- Stands behind the air grille of a generator's door. It lets cooling air in and blocks the straight path for engine noise.
- Datum: the grille's centre, on the door's outer face. The door's skin is 2 mm thick.
- The grille is 836 x 169 mm, with 76 holes of 36 mm square (0.098 m²). It passes 0.75 m³/s.
- Room: 429 mm to either side, 99 below, 357 above, 160 in. The door's pin is 444 mm aside and 11 out; stay within 879 of it.
- Hinge fasteners stand 12 mm in from the skin's inside. They are 16 mm high, centred 119 above the datum, and lie 365 to 429 mm toward the hinge. Half the doors are hinged left, half right.
- A 15 mm foam pad lines the inside of the face opposite the grille.
- Rain and dust, -20 to 40 °C.
- 4,800 a year, for both hands of door.

The air has to turn a corner and the sound must not find a straight way out. I use a tray of 2 mm galvanised sheet, 842 x 420 and 135 deep, with its open side on the door. Laser cutting and three folds make it without press tools. Its edges are welded to the skin and it is powder coated with the door.

The back rises 242 above the grille's top row. The bottom is closed, because the lowest holes are just above it and an open bottom would expose them to the engine.

Air leaves at the open top. It has 838 x 118 past the foam all the way up, or 0.099 m², which matches the grille. A tray 128 deep would leave 838 x 111, or 0.093 m². That neck is 6% narrower than the grille and would throttle it slightly. The far corner swings 878 from the pin, within the 879 allowed.

The cheeks have no windows. A window of 80 x 140 high up in each would add outlet, but all the air must first rise through the neck below it. It would also give the sound a straight way out: a line would run from the outer holes of the grille's top row through each window into the engine bay. Even without windows a line stays open from the top row over the back's upper edge. It climbs 2 for each 1 that it goes in, so it passes above the engine.

A notch 30 high and 16 deep in each cheek clears the hinge fasteners. With notches on both sides, one part fits left and right doors.

The model, in CadQuery:

```python
"""Door baffle.

The origin is the middle of the back's outer face, 137 in from the brief's datum and 117 above it.
y points into the housing and z up.
"""

import cadquery as cq

T = 2  # sheet; bends have an inside radius of one thickness
DOOR_X = (2, 891)
BAFFLE_X, BAFFLE_Z, BAFFLE_D = (23, 865), (480, 900), 137
HINGE_Z = (692, 1481)


def about(size, middle=0):
    return middle - size / 2, middle + size / 2


def mid(span):
    return sum(span) / 2


def block(xs, ys, zs, r, edges):
    """A box between limits, with the selected edges rounded."""
    return (
        cq.Workplane("XY", origin=(xs[0], ys[0], zs[0]))
        .box(xs[1] - xs[0], ys[1] - ys[0], zs[1] - zs[0], centered=False)
        .edges(edges)
        .fillet(r)
    )


width = BAFFLE_X[1] - BAFFLE_X[0]
low, high = about(BAFFLE_Z[1] - BAFFLE_Z[0])
depth = BAFFLE_D - T
bend = 2 * T

# back with the two cheeks
cheeks = block(about(width), (-depth, 0), (low + bend, high), bend, "|Z and >Y").cut(
    block(about(width - 2 * T), (-depth, -T), (low + bend, high), T, "|Z and >Y")
)

# back with the bottom leg
bottom = block(about(width - 2 * bend), (-depth, 0), (low, high), bend, "|X and >Y and <Z").cut(
    block(about(width - 2 * bend), (-depth, -T), (low + T, high), T, "|X and >Y and <Z")
)

result = (
    cheeks.union(bottom)
    # clears the lower hinge's nut
    .cut(block(about(DOOR_X[1]), about(36, -BAFFLE_D), about(30, HINGE_Z[0] - mid(BAFFLE_Z)), 5, "|X"))
)
```
